Engine noise has to be absorbed under the flat steel roof of a generator enclosure, in the bay that also holds the hatch over the radiator cap. Measured from the face of the bay's front rib, a steel ring 190 mm square and 8 mm deep lies under the roof from 6 to 196 mm, midway across the set, and must stay free so that a hand can reach the cap; the next rib's lower lip begins at 571 mm, and the roof's eave flanges leave 1,480 mm between them. The piece goes in from below past those lips and then hangs over the radiator and fan in warm, oily air, with the lagged exhaust pipe passing 75 mm below it; 200 are needed a year.

Two things set this outline: the opening that the piece must pass on its way in, and the hatch ring.

- **Outline:** 545 x 1,470 mm goes up flat through the 571 x 1,480 mm opening between rib, lip and eave flanges, with 5 mm to spare at each eave. Bending faced foam round the lips could crease its facing.
- **Notch:** the ring begins 6 mm from the rib, exactly where the foam begins. A closed hole would leave no foam on that side, so the cut-out is open at the edge. It is 195 mm deep and 200 mm wide, which leaves 5 mm round the ring's other three sides and lets the foam lie flat on the roof.
- **Material:** 25 mm acoustic foam, cut from sheet and glued up. It must be melamine foam, which is hard to light and stands 150 °C; ordinary polyurethane foam so near the exhaust is a fire risk. Its facing keeps oil mist out of the lower face only: the cut edges, the notch's included, are bare as drawn and must be sealed with aluminium foil tape before the piece is glued up.

The notch costs 0.04 of 0.80 m², about 5% of the absorbing area.

The model, in CadQuery:

```python
"""Hatch lining.

The origin is the middle of the face glued to the roof, 278.5 mm from the front rib's face.
x runs away from that rib, y down from the roof, z across the set.
"""

import cadquery as cq

LINING = 25
HATCH = 190
ROOF_LINING = (545, 1470)

wide, high = ROOF_LINING

hatch = (
    cq.Workplane("XZ")
    .center(-wide / 2, 0)
    .rect(2 * HATCH + 10, HATCH + 10)
    .extrude(-LINING)
)

result = cq.Workplane("XZ").rect(wide, high).extrude(-LINING).cut(hatch)
```
